Grippers bolt to this piece at the end of a robot's wrist, to ISO 9409-1-31.5-4-M5: 40 mm rim, 20 mm centring recess, four M5 on 31.5 mm and a 5 mm dowel hole on the same circle.

Heights run from the reducer's output face. That face has an 8 mm centre pilot 3 mm high, six M3 threads on a 14 mm circle, and a 3 mm dowel at 14 mm radius, midway between two of these threads, that stands out 4 mm. The tool's face must be at height 11. A lip seal runs on the 40 mm rim between heights 4.5 and 8.5.

The load is 8 kg, centred 100 mm ahead of the tool's face and 50 mm off the axis. Drive torque peaks at 16 N m. Coolant and chips reach it, and tools are changed often. We make 1,200 arms a year, each with one.

A seal runs on the rim, coolant reaches the face and the threads are used often, so I choose stainless steel 303, which also turns well. Rim, pilot bore and recess share one axis.

The disc is 40 mm across and 11 mm thick. From the front, the 20 mm recess goes 8 mm deep. That leaves a 3 mm floor, through which six M3 screws reach the reducer. Their heads are 3 mm high and span 19.5 mm, so they fit inside and leave 5 mm of recess to centre a tool.

At 16 N m each M3 takes 16 / 0.007 / 6 = 380 N sideways, which the clamped faces carry by friction; the dowel sets the angle. The load tilts the joint with up to 78.5 × √(0.111² + 0.05²) = 9.6 N m.

The M5 threads are 7.5 mm deep and end blind, so coolant can't pass through them to the reducer. The pilot bore and the six M3 holes do go through the floor, so the flange is bolted on with a film of liquid gasket between it and the reducer's output face.

CAD program (CadQuery, mm):

```python
"""Tool flange. Z = 64 is the reducer's output face, from which the brief counts its heights; the tool's face is at Z = 75."""

import math
import cadquery as cq

FLANGE_REACH = 75
LEAD = 0.5  # lead-in chamfer
SMALL_DOWEL, DOWEL_PLAY = (3, 8), 0.02
PITCH = {5: 0.8}
DRILL_POINT = 140

J6_OUTPUT = 64
J6_PILOT = 8
J6_OUT_CIRCLE, J6_OUT_SCREWS = 14, 6
J6_DOWEL_CIRCLE = 28  # circle of the dowel in its output
FLANGE_D, FLANGE_CIRCLE, FLANGE_DOWEL, FLANGE_RECESS = 40, 31.5, 5, (20, 8)  # rim, bolt circle, dowel and 20 H7 recess of ISO 9409-1-31.5-4-M5; 5 of its depth are free above the screw heads


def point_length(d):
    return d / 2 / math.tan(math.radians(DRILL_POINT / 2))


def drill(d, depth, core, deep):
    """A tapped or reamed hole, down from the origin, with its core drilled deeper."""
    return (
        cq.Workplane("XZ")
        .polyline([
            (0, 0),
            (d / 2, 0),
            (d / 2, -depth),
            (core / 2, -depth),
            (core / 2, -deep),
            (0, -deep - point_length(core)),
        ])
        .close()
        .revolve(360, (0, 0, 0), (0, 1, 0))
    )


# turned piece, with a lead-in on every outer corner
flange = (
    cq.Workplane("XY", origin=(0, 0, J6_OUTPUT))
    .circle(FLANGE_D / 2)
    .extrude(FLANGE_REACH - J6_OUTPUT)
    .faces(">Z").workplane()
    .hole(FLANGE_RECESS[0] + 0.01, FLANGE_RECESS[1])
    .faces("<Z or >Z").edges().chamfer(LEAD)
    .faces(">Z").workplane()
    .hole(J6_PILOT + 0.01)
    .edges(cq.selectors.RadiusNthSelector(0)).chamfer(LEAD)
)

# reducer
flange = (
    flange.faces(">Z").workplane()
    .polarArray(J6_OUT_CIRCLE / 2, 0, 360, J6_OUT_SCREWS)
    .hole(3.2)
)

# clocking
d, length = SMALL_DOWEL
depth = length / 2 + 0.5
clocking = (
    drill(d + DOWEL_PLAY, depth, 2.8, depth + 1)
    .rotate((0, 0, 0), (1, 0, 0), 180)
    .translate((0, J6_DOWEL_CIRCLE / 2, J6_OUTPUT))
)

# tool
tap = drill(5, 7.5, 5 - PITCH[5], 7.5 + 2 * PITCH[5]).val()
tool = (
    cq.Workplane("XY", origin=(0, 0, FLANGE_REACH))
    .polarArray(FLANGE_CIRCLE / 2, 45, 360, 4)
    .eachpoint(lambda loc: tap.moved(loc), useLocalCoordinates=True)
)

# dowel
dowel = drill(FLANGE_DOWEL, 6, FLANGE_DOWEL - 0.2, 7).translate((FLANGE_CIRCLE / 2, 0, FLANGE_REACH))

result = flange.cut(clocking).cut(tool).cut(dowel)
```
